Please design the wall between motor and gears in a robot joint. It also carries the rotor's front bearing.

Take z = 0 at that bearing's motor side, running toward the gears. The bearing is 13 mm across and 5 mm wide, and must slide. A wave spring, 10.6 x 12.8 mm, pushes it toward the motor with 10 N and needs 0.5 mm of room behind it. The aluminium housing has a 44 mm bore from z 5.6 to a shoulder at z 9.1; the wall enters from the motor side.

Coils fill radii 17.3 to 22.3 up to z 4.6 and need 1 mm of clearance. The rotor's 25 mm bore is open from z -2.9 to its end at z 2.1. A sun gear, 8.76 mm across, passes through the middle. Planets and a 41.2 mm ring gear start at z 7. Grease lies on the gear side. We need 1,000 a year.

With only 2.4 mm between coils and gears, the wall has to be thin and the bearing has to go elsewhere. It moves into the rotor's open bore, in a 16 mm boss.

The web is 0.9 mm thick and starts at z 5.6, 1 mm from the coils. Its floor at z 6.5 leaves 0.5 mm to the gears. Inside the coils there is more room, so the web is thickened by 0.8 mm out to 32 mm across, where it carries the boss.

The 13 mm seat is 5.5 mm deep, for bearing and spring. A lip with a 10.5 mm hole backs the spring and lets the sun through.

A rim 3.5 mm long and 1.1 mm thick is pressed 0.02 mm tight against the housing's shoulder. It is 6061, so it grows with the aluminium housing and keeps its grip when warm. Seat, boss and rim are turned in one chucking.

CAD program (build123d, mm):

```python
"""Partition."""

from build123d import *

LEAD_IN = 0.3
STACK_AT = 19.5
STACK_L = 12
COIL_BUILD = 2.5
WINDING_GAP = 1
FRONT_BEARING, FRONT_BEARING_AT = (6, 13, 5, 8.2), 29.4  # 686 2RS, sliding in an H7 seat on the wave spring; it keeps the grease from the motor
SPRING_ROOM = 0.5
PARTITION_AT = STACK_AT + STACK_L + COIL_BUILD + WINDING_GAP  # the back of its web
PARTITION_D, PARTITION_PRESS, PARTITION_WEB, PARTITION_RIM, PARTITION_WALL = 44, 0.02, 0.9, 3.5, 1.1
PARTITION_BOSS_D, PARTITION_HOLE_D, PARTITION_BACK_D, PARTITION_BACK = 16, 10.5, 32, 0.8


def contours(outside, bore):
    """Outside and bore of a turned piece as (diameter, z), with the chamfers cut in."""
    loop = outside + bore[::-1]
    cut = []
    for i, (d, z, *chamfer) in enumerate(loop):
        corner = Vector(d / 2, z)
        ways = [(Vector(n[0] / 2, n[1]) - corner).normalized() for n in (loop[i - 1], loop[(i + 1) % len(loop)])]
        ends = [corner + way * chamfer[0] for way in ways] if chamfer else [corner]
        cut.append([(round(2 * end.X, 4), round(end.Y, 4)) for end in ends])
    return sum(cut[: len(outside)], []), sum(cut[len(outside):], [])[::-1]


def half_section(outside, bore):
    """The sketch that is revolved about Z to give a turned piece."""
    outside, bore = contours(outside, bore)
    with BuildSketch(Plane.XZ, mode=Mode.PRIVATE) as section:
        Polygon(*[(d / 2, z) for d, z in outside + bore[::-1]], align=None)
    return section.sketch


PARTITION_END = PARTITION_AT + PARTITION_RIM
PARTITION_L, PARTITION_FROM = PARTITION_END - FRONT_BEARING_AT, PARTITION_AT - FRONT_BEARING_AT
PARTITION_CUP_D, PARTITION_FLOOR = PARTITION_D - 2 * PARTITION_WALL, PARTITION_FROM + PARTITION_WEB
PARTITION = (
    [(PARTITION_BOSS_D, 0, LEAD_IN), (PARTITION_BOSS_D, PARTITION_FROM - PARTITION_BACK, 0.8),
     (PARTITION_BACK_D, PARTITION_FROM - PARTITION_BACK), (PARTITION_BACK_D, PARTITION_FROM),
     (PARTITION_D + PARTITION_PRESS, PARTITION_FROM), (PARTITION_D + PARTITION_PRESS, PARTITION_L, LEAD_IN)],
    [(FRONT_BEARING[1], 0, LEAD_IN), (FRONT_BEARING[1], FRONT_BEARING[2] + SPRING_ROOM), (PARTITION_HOLE_D, FRONT_BEARING[2] + SPRING_ROOM),
     (PARTITION_HOLE_D, PARTITION_FLOOR), (PARTITION_CUP_D, PARTITION_FLOOR), (PARTITION_CUP_D, PARTITION_L)])

with BuildPart() as partition:
    revolve(half_section(*PARTITION), Axis.Z)

result = partition.part
```
